Two drone batteries travel on this tray, which lies on the flat deck of a plastic tank. From the craft's middle, with y rearward, each pack is 180 mm across, 62 fore and aft, 74 high and 1.9 kg; together they fill y = -7 to 117. Two 20 mm straps run round both packs at x = ±45. The deck offers two fixed studs at (±72, 142): 8 mm spacers, 3 mm high, under 15 mm washers. At (0, -131) it has an M5 hand knob with a 14 mm head over a 10 mm collar, which bears on the tray. The studs' positions vary by 1%. Under each strap the deck has a channel 30 mm wide and 6 mm deep. The tank's shoulders leave x = ±93 free, but ahead of y = -118 the deck's corners rise 5 mm beyond x = ±71. The tray may slide rearward by 15 mm. It must release with the knob only slackened, then leave forward with its packs. Landings reach 3 g, in spray and mud. A thousand are built a year.

The deck carries the weight, so the tray needs only to locate and hold 3.8 kg. A 2 mm sheet of 5052-H32 does that. Laser cutting makes every slot without a die, and anodising guards against spray.

Release comes from three keyholes. Each stud sits in a slot that runs out through the rear edge. The knob holds the front in a 5.4 mm slot. Slide the tray 15 mm back, and the studs' washers meet 17.4 mm openings and the knob's head a 20 mm one, so it lifts off. The stud slots are 10.4 mm wide: 8 for the spacer, 1.4 for scatter and 1 for warmth.

Friction under the knob isn't enough to keep the tray from sliding back: if vibration slackens the knob on a flat sheet, the packs can come free in flight. So a recess 10.6 mm across and 1 mm deep, milled at (0, -131) before anodising, catches the knob's collar. At a pitch of 0.8 mm, the tray then slides only once the knob is backed off by a turn and a quarter. Vibration can still turn a plain knob that far, so the knob's designer is asked for a nylon patch 4 mm long, midway along its 8 mm thread, and the tray doesn't fly without it. The patch wears each time the tray is changed, so a knob that turns freely in its thread must be replaced before the next flight.

The tray is 172 mm wide, which passes between the shoulders, and has a narrow tongue at the front for the knob. Strap slots of 25 × 3.5 mm lie along the packs' front and rear edges. Windows under the packs and slots ahead of them save mass. Edges are broken for hands and straps.

The model, in FreeCAD:

```python
"""Battery plate. With the knob slack, it slides back, lifts off knob and studs with the packs on it, and comes out at the front."""

import math

import FreeCAD as App
import Part
from FreeCAD import Vector

PLATE_STUDS, PLATE_KNOB, PLATE_SLIDE, PLATE_BACK = [(72, 142), (-72, 142)], (0, -131), 15, 147
TANK_SCATTER = 0.01  # of each distance between the tank's inserts; holes and slots that meet them allow for it
WIDE_D = 15
STUD_D = 8
STUD_SLOT = STUD_D + 2 * PLATE_STUDS[0][0] * TANK_SCATTER + 1  # with room for 50 K of warmth
PLATE_T = 2
KNOB_SEAT_D, KNOB_SEAT = 10.6, 1  # a milled recess catches the knob's collar, 10 across
PACK_SIZE = (180, 62, 74)
PACK_FRONT = -7
STRAP_X = 45
STRAP_W = 20
Z = Vector(0, 0, 1)


def both_sides(half):
    """An outline from its half on +x."""
    return [*half, *((-p[0], *p[1:]) for p in reversed(half))]


def outline(points):
    """A face through corners (x, y, radius)."""
    corners = []
    for i, (x, y, radius) in enumerate(points):
        p = Vector(x, y, 0)
        before = (Vector(*points[i - 1][:2], 0) - p).normalize()
        after = (Vector(*points[(i + 1) % len(points)][:2], 0) - p).normalize()
        half = before.getAngle(after) / 2
        reach = radius / math.tan(half)
        middle = p + (before + after).normalize() * (radius / math.sin(half) - radius)
        corners.append((p + before * reach, middle, p + after * reach))
    edges = []
    for corner, following in zip(corners, [*corners[1:], corners[0]]):
        edges.append(Part.Arc(*corner).toShape())
        edges.append(Part.LineSegment(corner[2], following[0]).toShape())
    return Part.Face(Part.Wire(edges))


def oblong(x0, x1, y0, y1, radius):
    return outline([(x0, y0, radius), (x1, y0, radius), (x1, y1, radius), (x0, y1, radius)])


def slot(length, width, x, y, rotation=0):
    """A face with round ends, centred on (x, y)."""
    r = width / 2
    a = length / 2 - r
    face = Part.Face(Part.Wire([
        Part.LineSegment(Vector(-a, -r, 0), Vector(a, -r, 0)).toShape(),
        Part.Arc(Vector(a, -r, 0), Vector(a + r, 0, 0), Vector(a, r, 0)).toShape(),
        Part.LineSegment(Vector(a, r, 0), Vector(-a, r, 0)).toShape(),
        Part.Arc(Vector(-a, r, 0), Vector(-a - r, 0, 0), Vector(-a, -r, 0)).toShape(),
    ]))
    face.rotate(Vector(0, 0, 0), Z, rotation)
    face.translate(Vector(x, y, 0))
    return face


def disc(radius, x, y, z=0, seam=90):
    """A round face; its seam points to where a slot opens it."""
    face = Part.Face(Part.Wire([Part.makeCircle(radius)]))
    face.rotate(Vector(0, 0, 0), Z, seam)
    face.translate(Vector(x, y, z))
    return face


PACK_BACK = PACK_FRONT + 2 * PACK_SIZE[1]

plate = outline(both_sides([(20, -169, 7), (32, -116, 6), (86, -116, 8), (86, PLATE_BACK, 3)])).extrude(Z * PLATE_T)

cuts = [
    disc(10, 0, PLATE_KNOB[1] - PLATE_SLIDE),
    oblong(-2.7, 2.7, -140, PLATE_KNOB[1] + 2.7, 2.6),
]
for x, y in PLATE_STUDS:
    cuts.append(disc((WIDE_D + STUD_SLOT - STUD_D) / 2, x, y - PLATE_SLIDE))
    cuts.append(Part.makePlane(STUD_SLOT, 2 * PLATE_SLIDE, Vector(x - STUD_SLOT / 2, y - PLATE_SLIDE, 0)))
for s in (1, -1):
    cuts += [slot(44, 4, s * 34, -79 + 14.5 * k, -s * 29) for k in range(5)]
    cuts += [slot(22, 2.5, s * x, y, 90) for x in (67, 77) for y in (-78, -14)]
    cuts += [slot(STRAP_W + 5, 3.5, s * STRAP_X, y) for y in (PACK_FRONT - 1, PACK_BACK + 1)]
    for k in (0.54, 1.46):
        x, y = s * 41, PACK_FRONT + PACK_SIZE[1] * k
        cuts.append(oblong(x - 35, x + 35, y - 23.5, y + 23.5, 8))  # under the packs
cuts += [slot(28, 4, 0, y, 90) for y in (-76, -30)]
plate = plate.cut([face.extrude(Z * PLATE_T) for face in cuts])

# the tray slides only once the collar is clear of it
seat = disc(KNOB_SEAT_D / 2, *PLATE_KNOB, PLATE_T - KNOB_SEAT, seam=-90).extrude(Z * KNOB_SEAT)
plate = plate.cut(seat).removeSplitter()

result = plate
Part.show(result)
```
